- Carries and drives one side of a light toy robot on smooth indoor floors.
- The axle's centre is 26 mm above the floor. Its end is a plain 3 mm steel bar that stops 75 mm from the robot's middle.
- A child pushes the part on by hand, with no tool or glue, and it must then run true.
- It drives with about 3 mN m. It must hold 0.04 N m when the robot is pushed along, yet slip at about 0.1 N m to spare the gears.
- A box beside it reaches 59 mm from the middle, but only from 7.5 mm above the axle upward. The robot may be 85 mm from middle to outermost point.
- No bar end may show.
- 100,000 a year.

The axle height fixes a diameter of 52 mm. The hard part is the bore, which must be pushed on by hand, hold 0.04 N m and let go at 0.1. A plain press fit on 3 mm would change too much with a few hundredths of a millimetre. So the bore is 3.15 mm and four ribs, 0.3 mm wide, close it to 2.92 mm over the last 4 mm. They crush to suit the bar. I expect 50 to 75 N to seat it and slip near 0.1 N m, both to be tested.

Toward the mouth the same ribs only guide the bar. The boss runs 17 mm inward, under the box, so the axle sits 20.5 mm deep and the wheel can't wobble much. A closed cap covers the bar's end and stops it.

It is moulded in ABS with a 2 mm disc, dished in the middle, and a rim 5 mm wide. Its inner face stays 7.5 mm from the box.

CAD program (CadQuery, mm):

```python
"""Wheel. The disc's outer face lies on z = 0, 71.5 mm from the robot's middle; the axle comes from -z."""

from math import radians, tan
import cadquery as cq

DRAFT = 1
WHEEL_D, WHEEL_W, WHEEL_X, WHEEL_RIM, WHEEL_WEB, WHEEL_EDGE_R = 52, 5, 71.5, 2.4, 2, 0.6
DISH_D, DISH_DEPTH, WHEEL_CAP_D, WHEEL_CAP_H, WHEEL_BOSS_D, WHEEL_BOSS_L = 26, 1.8, 15, 5.5, 6.4, 17
AXLE_D = 3
AXLE_L = 150
WHEEL_BORE, WHEEL_RIB_W, WHEEL_RIB_L, WHEEL_PRESS = 3.15, 0.3, 4, 0.08

rim, dish, cap, boss, bore = WHEEL_D / 2, DISH_D / 2, WHEEL_CAP_D / 2, WHEEL_BOSS_D / 2, WHEEL_BORE / 2
end = AXLE_L / 2 - WHEEL_X
lean = tan(radians(DRAFT))
section = (
    cq.Sketch()
    .polygon([
        (0, WHEEL_CAP_H), (0, end), (bore, end), (bore + 0.18, -WHEEL_BOSS_L),
        (boss - WHEEL_BOSS_L * lean, -WHEEL_BOSS_L), (boss + 0.1, WHEEL_CAP_H - WHEEL_WEB), (cap - WHEEL_WEB - 0.1, WHEEL_CAP_H - WHEEL_WEB),
        (cap - WHEEL_WEB + 0.1, -DISH_DEPTH - WHEEL_WEB), (dish - 0.7, -DISH_DEPTH - WHEEL_WEB), (dish + 1.1, -WHEEL_WEB),
        (rim - WHEEL_RIM - 0.2, -WHEEL_WEB), (rim - WHEEL_RIM, -WHEEL_W), (rim, -WHEEL_W), (rim - WHEEL_W * lean, 0),
        (dish, 0), (dish - DISH_DEPTH, -DISH_DEPTH), (cap, -DISH_DEPTH), (cap - 0.2, WHEEL_CAP_H), (0, WHEEL_CAP_H)])
    .vertices()
    .filter(lambda v: v.X > boss)
    .fillet(WHEEL_EDGE_R)
)
wheel = cq.Workplane("XZ").placeSketch(section).revolve(360, (0, 0, 0), (0, 1, 0))

crest, guide = (AXLE_D - WHEEL_PRESS) / 2, AXLE_D / 2 + 0.01
rib = (  # it grips near the floor, and guides the axle from the mouth on
    cq.Workplane("XZ")
    .polyline([(crest, end), (crest, end - WHEEL_RIB_L), (guide, end - WHEEL_RIB_L - 1), (guide + 0.04, 1.5 - WHEEL_BOSS_L),
               (bore + 0.25, 0.3 - WHEEL_BOSS_L), (bore + 0.25, end)])
    .close()
    .extrude(WHEEL_RIB_W / 2, both=True)
)
for angle in (45, 135, 225, 315):
    wheel = wheel.union(rib.rotate((0, 0, 0), (0, 0, 1), angle))

result = wheel
```
